A roasting drum turns on an axle that passes right through it. Turned stubs close both ends: their spigots are 31.7 mm across and 50 mm long, and their shoulders stand 1,000 mm apart. Measured from the mouth end, a four-armed spider joins the axle at 378 mm and the drum's rear head at 955 mm; their bores are cut to suit. The bearings lie 40 mm beyond the mouth end and 31 mm beyond the other. Drum and batch weigh 60 kg, the drive gives up to 43 N m, and the drum's mouth turns in a ring gap of about 4 mm. Food touches the axle, which may reach 300 °C. 200 a year.

Sag matters more than strength, since the drum's mouth has only about 4 mm around it. I choose 304 stainless tube, 40 mm across with a 4 mm wall; its 32 mm bore takes the spigots with 0.3 mm of play.

Taking all 60 kg at the middle of the 1,071 mm between bearings, the moment is 158 N m. That gives 43 MPa and about 1 mm of sag. The real load sits at spider and head, nearer the bearings, so both figures are on the safe side.

The tube is sawn square to 1,000 mm and passivated. Welded shut, it would trap air that nearly doubles its pressure at 300 °C. A 4 mm hole through one wall, 15 mm from the drive end, lets it breathe past the loose spigot. It lies beyond the drum's head, so nothing from inside the tube reaches the food.

CAD program (FreeCAD, mm):

```python
"""Axle tube."""

import FreeCAD as App
import Part
from FreeCAD import Vector

VENT_HOLE = 4
AXLE_D = 40
AXLE_WALL = 4
AXLE_L = 1000
AXLE_VENT = AXLE_L - 15


def ring(outside, inside, length):
    return Part.makeCylinder(outside / 2, length).cut(Part.makeCylinder(inside / 2, length))


# breathes past the spigot, outside the drum
vent = Part.makeCylinder(VENT_HOLE / 2, AXLE_D, Vector(0, 0, AXLE_VENT), Vector(1, 0, 0))

result = ring(AXLE_D, AXLE_D - 2 * AXLE_WALL, AXLE_L).cut(vent)
Part.show(result)
```
